A drone's body needs a fixed cover around its middle, between a removable lid and the belly cover. Datum: the body's centre at arm height, y to the tail. The outside follows an ellipsoid with half axes of 96, 115 and 107 mm (x, y, z).

The belly's edge lies at z = -0.4; its lip, 2.3 mm inside, rises to z = 3. The painted lid, 1.6 mm thick on the same ellipsoid, rests with its rim at z = 57 and must find its place at every battery change. Four 22 mm arms leave on the diagonals through y = -4, at z = 0. Beside each, toward the aircraft's flank, run leads centred 18 mm from the arm's axis and 4 mm up. It goes on from above, over the arms. Frame brackets 60 mm long follow its inside at left and right, 0.1 mm off it, from z = 14 to 30; at each end of a bracket a finger 7 mm wide goes on up to z = 55.3.

A landing presses the lid down with 50 N. Outdoor use, dry; 100 a year, in gloss colour.

A large, smooth, thin cover at 100 a year suits vacuum forming: one simple tool, and ABS sheet that takes gloss paint, which also shields it from the sun. I form it in a hollow tool, so the outside, which must line up with the lid, is the accurate face. The wall is 1.6 mm, to match the lid.

At the top the wall steps inward by 2.3 mm and rises to z = 60. The lid's 1.6 mm wall drops over this joggle with 0.7 mm of play. The shoulder under its rim lies 0.1 mm low, to leave room for paint.

Gap-filling glue holds the shell to the two brackets. It is lowered into the glue until the underside of its step, at z = 55.3, rests on their four fingers. These also take the lid's 50 N: each bears on at least 7 x 2.2 mm, together 62 mm², so the pressure is 0.8 MPa, against some 40 MPa at which ABS yields.

The lower edge is at arm height, so the arm openings are half rounds, open below, and the shell can be lowered over finished arms. They are cut for 25 mm, which clears the tube by 1.5 mm. From each a 12 mm wide notch runs out to 22.5 mm from the arm's axis for the leads. A router cuts all four.

The part in FreeCAD (millimetres):

```python
"""Shell."""

import math
import FreeCAD as App
import Part
from FreeCAD import Vector

ARM_ANGLES = (-45, 45, 135, 225)  # front left, rear left, rear right, front right
ARM_SIDES = (1, -1, 1, -1)  # the flank of each arm that carries its speed controller
BODY_Y = 4
BODY_A, BODY_B, BODY_C = 96, 115, 107  # half width, half length, crown over the arm axes
WALL = 1.6
SPLIT = 57  # joint between black shell and red dome
PAINT_ROOM = 0.1
LIP_H = 3
LIP_PLAY = 0.7
ARM_HOLE = 25
LEAD_NOTCH_W, LEAD_NOTCH_L = 12, 16.5
CLAMP_R = (50, 80)
ESC_LIFT = 12


def block(x, y, z):
    """A box between two values on each axis."""
    return Part.makeBox(x[1] - x[0], y[1] - y[0], z[1] - z[0], Vector(x[0], y[0], z[0]))


def on_arm(k, r, across=0):
    """X and Y of a point r out along arm k."""
    a = math.radians(ARM_ANGLES[k])
    return r * math.cos(a) - across * math.sin(a), r * math.sin(a) + across * math.cos(a)


def egg(inset):
    """The body's ellipsoid, inset all round; its poles lie outside the piece that is cut from it."""
    matrix = App.Matrix()
    matrix.scale(*((half - inset) / 100 for half in (BODY_A, BODY_B, BODY_C)))
    return Part.makeSphere(100).transformGeometry(matrix)


def lead_notch(length):
    """A slot along X from the arm's axis, extruded along Z."""
    r = LEAD_NOTCH_W / 2
    a, b = Vector(0, -r, 0), Vector(LEAD_NOTCH_L, -r, 0)
    c, d = Vector(LEAD_NOTCH_L, r, 0), Vector(0, r, 0)
    wire = Part.Wire([
        Part.makeLine(a, b),
        Part.Arc(b, Vector(LEAD_NOTCH_L + r, 0, 0), c).toShape(),
        Part.makeLine(c, d),
        Part.makeLine(d, a),
    ])
    return Part.Face(wire).extrude(Vector(0, 0, length))


def arm_openings():
    """The way of each arm, and of its controller's leads on one side."""
    opening = Part.makeCylinder(ARM_HOLE / 2, 40).fuse(lead_notch(40))
    ways = []
    for k, side in enumerate(ARM_SIDES):
        x, y = on_arm(k, CLAMP_R[1])
        across = Vector(*on_arm(k, 0, 1), 0)
        out = Vector(*on_arm(k, 1), 0)
        turn = App.Rotation(Vector(0, 0, 1), 90 - side * (90 - ESC_LIFT))
        place = App.Placement(Vector(x, y - BODY_Y, 0), App.Rotation(across, Vector(0, 0, 1), out, "ZXY") * turn)
        ways.append(opening.transformed(place.toMatrix()))
    return ways


def shell_body(inset):
    """The ellipsoid, with a joggle on which the dome sits."""
    below = block((-200, 200), (-200, 200), (-200, SPLIT - PAINT_ROOM - inset))
    return egg(inset).common(below).fuse(egg(inset + WALL + LIP_PLAY))


def make_shell():
    shell = shell_body(0).cut(shell_body(WALL))
    shell = shell.common(block((-200, 200), (-200, 200), (0, SPLIT + LIP_H)))
    return shell.cut(arm_openings())


result = make_shell()
Part.show(result)
```
